A 6.5 mm power lead lies along the flat top of a motor, under a cap. The cap grips it from above; this part has to grip it from below, so that a tug never reaches the solder joints.

Heights are from the motor's top face, lengths from a steel pin of 2 mm that stands 0.9 mm out of it:
- The lead's axis is 5.2 mm high and passes over the pin.
- The cap has two ribs, 1.2 mm thick, with their middles 2.4 mm ahead of and behind the pin. Each has an arch of 5.7 mm diameter round the lead's axis, open downward, 5.9 mm wide at 4 mm height and 6.3 mm at 0.8 mm.

The grip should close to about 5.3 mm in height. This part takes 40 N along the lead, at 95 °C. It is dropped in before the lead and the cap. 50,000 a year.

The cap's ribs bite the top and sides of the jacket, and their arches are open below. Two jaws fill those openings, so each rib and jaw close a ring round the lead.

The block is 6 mm long and 6.1 mm wide at the foot. It tapers by 2° a side to 5.8 mm at its 4 mm height, so it enters the arches as the cap comes down. A gap between the jaws, down to a 1.6 mm floor, leaves one jaw under each rib. Two narrow bites hold the jacket better than one wide bed.

The jaws' hollow has the ribs' radius of 2.85 mm but sits 0.4 mm higher, with its lowest point at 2.75 mm. The ribs' tops are at 8.05 mm, which leaves 5.3 mm.

A 2.2 mm hole drops over the pin, which takes the 40 N. I mould it in PBT-GF30, stiff at 95 °C, in two halves that part at the foot.

The model, in build123d:

```python
"""Lead saddle. The cord grip's lower half: it stands on the housing, over the dowel, and its jaws enter the arches of the cap's ribs."""

from build123d import *

MOULD_DRAFT = 1
STATOR_DOWEL = (2, 4)
GASKET_T, SQUEEZE = 1, 0.2  # the gasket between the motor's top face and the cap
POWER_LEAD_D = 6.5
CAP_RIB_T = 1.2
GRIP_PITCH = 4.8
RIB_BITE = 0.8
JAW_W, JAW_FLOOR, JAW_H, JAW_BITE = 6.1, 1.6, 4, 0.4  # the saddle's two jaws close their arches, to 5.3 high on the 6.5 lead
LEAD_HIGH = 4.4  # the lead's axis over the cap's lower edge, which is STOP_H over the motor's top face
STOP_H = GASKET_T * (1 - SQUEEZE)
JAW_L = GRIP_PITCH + CAP_RIB_T


def drafted(sketch, length, angle, start_r=0, end_r=0):
    """A prism on the sketch that narrows by a mould's draft; with a negative angle it widens. Either end may be rounded."""
    prisms = []
    for face in sketch.faces():
        along = Axis(face.center(), face.normal_at())
        with BuildPart() as prism:
            extrude(face, amount=length)
            draft(prism.faces().sort_by(along)[1:-1], Plane(face), angle)
            for end, radius in ((0, start_r), (-1, end_r)):
                if radius:
                    fillet(prism.faces().sort_by(along)[end].edges(), radius)
        prisms.append(prism.part)
    return prisms


with BuildPart() as saddle:
    with BuildSketch():
        RectangleRounded(JAW_L, JAW_W, 0.6)
    extrude(amount=JAW_H, taper=2 * MOULD_DRAFT)
    with BuildSketch(Plane.YZ):
        with Locations((0, STOP_H + LEAD_HIGH + JAW_BITE)):
            Circle((POWER_LEAD_D - RIB_BITE) / 2)
    extrude(amount=JAW_L, both=True, mode=Mode.SUBTRACT)
    with BuildSketch(Plane.XY.offset(JAW_FLOOR)) as between:
        Rectangle(GRIP_PITCH - CAP_RIB_T - 0.3, 2 * JAW_W)
    add(drafted(between.sketch, JAW_H, -2 * MOULD_DRAFT, start_r=0.4), mode=Mode.SUBTRACT)
    Hole(STATOR_DOWEL[0] / 2 + 0.1)

result = saddle.part
```
